A stage lamp of 5.3 kg hangs from, or stands on, two nested straps that swing apart. This is the inner one; 3,000 are needed a year.

Datum: the pivot axis, midway between the legs.
- Each leg is clamped between two friction washers, 30 mm across, whose faces lie 97.5 and 101.5 mm from the middle. Both have a collar 12 mm across and 1.8 long that must centre in the leg.
- The outer strap's base has its upper face 175 mm below the axis. A 2.5 mm washer lies between the two bases. Its three 13 mm holes, 36 apart about the middle, must line up with this strap's for an M12 clamp bolt.
- Between leg and base the outer strap cuts the corner at 45 degrees; its inner face runs where distance out plus depth is 239 mm.
- The lamp's rear sweeps a radius of 155 mm within 60 mm of the middle, and 130 mm further out.
- Load: 260 N at the middle hole, without a lasting bend. Hung from the clamp, the two straps share ten times the lamp's weight, 520 N. Dry indoor use, rough handling.

The washers leave 4 mm for the leg, so the strap is 4 mm strip throughout, 30 wide like the washers, with round ends. The weakest section is at the clamp hole: (30 − 13) × 4²/6 = 45 mm³. As a plain beam 199 mm long under 260 N it sees 260 × 199/4/45 = 287 MPa. S355 steel bears that with a factor of 1.2.

The base's underside lies at 172.5 mm, on the washer, and its inner face at 168.5, which leaves 13 mm to the 155 mm sweep for the clamp bolt's head. The corners are cut at 45 degrees to follow the outer strap, with about 4 mm between the slopes. The bends have a 20 mm inside radius, five thicknesses, and the flat base runs 8 mm past the outer holes, so bending does not distort them.

The pivot holes are 12.3 mm for the 12 mm collars. Two collars of 1.8 mm leave 0.4 mm between them, so they never take the clamping force. The strap is laser-cut, bent on a brake and powder-coated.

The part in OpenSCAD (millimetres):

```openscad
// Inner yoke.

$fn = 96;

PAD_X = 69;
BRACKET_H = 27;

// M12 truss clamp
STRAP_W = 30;
STRAP_T = 4;
STRAP_R = 20;
CLAMP_HOLE = 13;
CLAMP_PITCH = 36;

// nested on the clamp's bolt, with an M12 washer between them, the straps bear ten times the lamp's weight
YOKE_DROP = 177;
NEST_GAP = 2.5;

FRICTION_T = 1.5;
COLLAR_D = 12;
INNER_X = PAD_X + BRACKET_H + FRICTION_T;  // the straps' inner faces

// The pivots lie on the x axis, the base below them.
module strap(half, knee, drop, pivot) {
    base = half - (drop - knee);
    top = 2 * STRAP_R;  // the profile runs on above the pivots, where it is cut off square

    // The area within the strap's middle line, grown by offset, with rounded bends.
    module block(offset, radius) {
        miter = offset * tan(22.5);  // the bends are 45 degrees
        offset(r = radius) offset(delta = -radius)
            polygon([
                [half + offset, top],
                [half + offset, -knee - miter],
                [base + miter, -drop - offset],
                [-base - miter, -drop - offset],
                [-half - offset, -knee - miter],
                [-half - offset, top]
            ]);
    }

    difference() {
        union() {
            rotate([90, 0, 0])
                linear_extrude(STRAP_W, center = true)
                    difference() {
                        block(STRAP_T / 2, STRAP_R + STRAP_T);
                        block(-STRAP_T / 2, STRAP_R);
                        translate([-half - STRAP_T, 0])
                            square([2 * (half + STRAP_T), top + 1]);
                    }
            for (x = [half, -half])
                translate([x, 0, 0])
                    rotate([0, 90, 0])
                        cylinder(d = STRAP_W, h = STRAP_T, center = true);
        }

        // pivots
        rotate([0, 90, 0])
            cylinder(d = pivot, h = 2 * (half + STRAP_T), center = true);

        // clamp holes
        for (i = [-1:1])
            translate([i * CLAMP_PITCH, 0, -drop])
                cylinder(d = CLAMP_HOLE, h = 2 * STRAP_T, center = true);
    }
}

strap(
    half = INNER_X + STRAP_T / 2,
    knee = 131,
    drop = YOKE_DROP - STRAP_T - NEST_GAP,
    pivot = COLLAR_D + 0.3
);
```
